This housing closes the end of a helicopter's tail boom and carries the tail rotor's cross shaft.

Datum: where the shaft's axis crosses the boom's.
- Boom: tube of 48 × 1.5 mm, ending 50 mm ahead. Four M3 × 5 screws go in through its top and bottom, 57 and 73 mm ahead.
- Shaft: 8 mm, in two bearings of 8 × 16 × 5 mm whose outer faces are 32 mm apart.
- Between them sits a pulley 19 mm long and 21.2 mm across. It already hangs in its endless belt when the housing is pushed on from behind; the shaft follows from the side.
- Left side: two M3 threads for a fin, 16 mm ahead and 18 mm behind, at shaft height.
- Right side: two M3 threads for a crank's bracket, 25 mm ahead, 5.5 mm above and below.
- Loads: 250 N of belt pull forward, 47 N of thrust along the shaft.

40 a year.

The boom is round, so the part starts on the lathe: 7075 bar with a 44.7 mm spigot, 30 mm long, that slides into the tube's 45 mm bore. A 48 mm flange stops it at the boom's end, and the body behind is 40 mm across.

The pulley has to pass through from the front. Its diagonal is √(19² + 21.2²) = 28.5 mm, so I bore the throat to 31 mm. Behind it, a 20 mm slot runs out through the back, top and bottom, and leaves two cheeks for the pulley to turn between.

Flats 32 mm apart make each cheek 6 mm thick. Each bearing goes in from outside, 5 mm deep, against a 1 mm shoulder with a 13 mm hole, so the shaft's thrust meets a stop. The same flats carry the fin and the bracket, and the 6 mm gives their M3 threads two diameters of length.

The spigot's wall is 3.35 mm and takes the boom's four screws.

CAD program (build123d, mm):

```python
"""Tail case. Turned about z, which points aft along the boom; the shaft crosses it along x, which points left, so y points down."""

import math
from build123d import *

LEAD_IN = 0.4
B6002 = (15, 32, 9)
B6801 = (12, 21, 5)
B6805 = (25, 37, 7)
B608 = (8, 22, 7)
B688 = (8, 16, 5)
B686 = (6, 13, 5)
TIGHT = 0.01
DECK_BORE, GRIP_BORE, GIMBAL_BORE, CASE_BORE, STUB_BORE, STEADY_BORE = (round(size[1] - TIGHT, 2) for size in (B6002, B6801, B6805, B688, B686, B608))
BOOM_Z, BOOM_D, BOOM_WALL, BOOM_Y = 415, 48, 1.5, (150, 1140)  # the boom's first bending mode, 21 Hz, lies between one and two beats a turn of the main rotor
TAIL_Y = 1190
CASE_HALF, CASE_SLOT, CASE_END, CASE_SPIGOT, SPIGOT_D, CASE_SCREWS_Y = 16, 10, 1218, 30, BOOM_D - 2 * BOOM_WALL - 0.3, (1117, 1133)
CASE_D, CASE_BODY = 40, -40  # the body's diameter behind the flange, and the z from which the throat's floor, the slot and the flats are measured
CRANK_Y = 1165
CRANK_SCREWS = 11
FIN_SCREWS_Y = (1174, 1208)
X, Y, Z = Vector(1, 0, 0), Vector(0, 1, 0), Vector(0, 0, 1)
UP, DOWN = (Align.CENTER, Align.CENTER, Align.MIN), (Align.CENTER, Align.CENTER, Align.MAX)
BOTH = (-1, 1)


def sin(degrees):
    return math.sin(math.radians(degrees))


def cos(degrees):
    return math.cos(math.radians(degrees))


def at(point, way=Z, across=None):
    """A place whose z points along way: out of a hole, toward a screw's head."""
    way = Vector(way).normalized()
    across = Vector(across) if across is not None else (X if abs(way.X) < 0.9 else Y)
    return Location(Plane(origin=Vector(point), x_dir=across - way * across.dot(way), z_dir=way))


def outline(points, radius=0):
    """A flat face through (x, y) or (x, y, corner radius)."""
    ends = []
    for k, point in enumerate(points):
        here, r = Vector(*point[:2]), point[2] if len(point) > 2 else radius
        back, on = ((Vector(*points[i % len(points)][:2]) - here).normalized() for i in (k - 1, k + 1))
        half = back.get_angle(on) / 2
        ends.append([here + back * r * cos(half) / sin(half), here + (back + on).normalized() * r * (1 / sin(half) - 1), here + on * r * cos(half) / sin(half)] if r else [here])
    edges = []
    for corner, following in zip(ends, ends[1:] + ends[:1]):
        edges += [Edge.make_three_point_arc(*corner)] if len(corner) > 1 else []
        edges.append(Edge.make_line(corner[-1], following[0]))
    face = Face(Wire(edges))
    return face if face.normal_at().Z > 0 else -face


def chamfered(profile):
    """A turned profile of (radius, z) or (radius, z, chamfer) as plain corners."""
    points = []
    for k, point in enumerate(profile):
        here = Vector(*point[:2])
        cuts = [here + (Vector(*profile[i % len(profile)][:2]) - here).normalized() * point[2] for i in (k - 1, k + 1)] if len(point) > 2 else [here]
        points += [(p.X, p.Y) for p in cuts]
    return points


def half_section(profile):
    return Plane.XZ * outline(chamfered(profile))


def hole(d, depth):
    Cylinder(d / 2, depth, align=DOWN, mode=Mode.SUBTRACT)


def seat(d, depth):
    """A bore that takes a fit, with its lead-in."""
    hole(d, depth)
    Cone(d / 2, d / 2 + LEAD_IN, LEAD_IN, align=DOWN, mode=Mode.SUBTRACT)


def plain(width, height, radius):
    return outline([(i * width / 2, j * height / 2) for i, j in ((-1, -1), (1, -1), (1, 1), (-1, 1))], radius)


CASE_FRONT = BOOM_Y[1] - TAIL_Y
SPIGOT_BORE, CASE_THROAT = 38, 31
TAIL_CASE = [(SPIGOT_BORE / 2, CASE_FRONT - CASE_SPIGOT, 0.4), (SPIGOT_D / 2, CASE_FRONT - CASE_SPIGOT, 0.8), (SPIGOT_D / 2, CASE_FRONT), (BOOM_D / 2, CASE_FRONT), (BOOM_D / 2, CASE_FRONT + 2),
             (CASE_D / 2, CASE_FRONT + 6), (CASE_D / 2, CASE_END - TAIL_Y, 4), (0, CASE_END - TAIL_Y), (0, CASE_BODY + 3), (CASE_THROAT / 2, CASE_BODY + 3), (CASE_THROAT / 2, CASE_FRONT + 4),
             (SPIGOT_BORE / 2, CASE_FRONT)]
CRANK_BRACKET_SCREWS = [(CRANK_Y, BOOM_Z + side * CRANK_SCREWS / 2) for side in BOTH]

with BuildPart() as case:
    revolve(half_section(TAIL_CASE), Axis.Z)
    with Locations(*[(side * (CASE_HALF + 5), 0, CASE_BODY + 8) for side in BOTH]):
        Box(10, BOOM_D, 80, align=UP, mode=Mode.SUBTRACT)
    extrude(Plane.XZ * Pos(0, CASE_BODY + 38) * plain(2 * CASE_SLOT, 80, 4.2), BOOM_D, both=True, mode=Mode.SUBTRACT)
    with Locations(*[at((side * CASE_HALF, 0, 0), X * side) for side in BOTH]):
        seat(CASE_BORE, B688[2])
        hole(13, CASE_HALF)
    with Locations(*[at((CASE_HALF, 0, y - TAIL_Y), X) for y in FIN_SCREWS_Y], *[at((-CASE_HALF, z - BOOM_Z, y - TAIL_Y), -X) for y, z in CRANK_BRACKET_SCREWS]):
        hole(3, CASE_HALF - CASE_SLOT)
    with Locations(*[at((0, side * (SPIGOT_D / 2 + 0.15), y - TAIL_Y), Y * side) for side in BOTH for y in CASE_SCREWS_Y]):
        hole(3, 5)

result = case.part
```
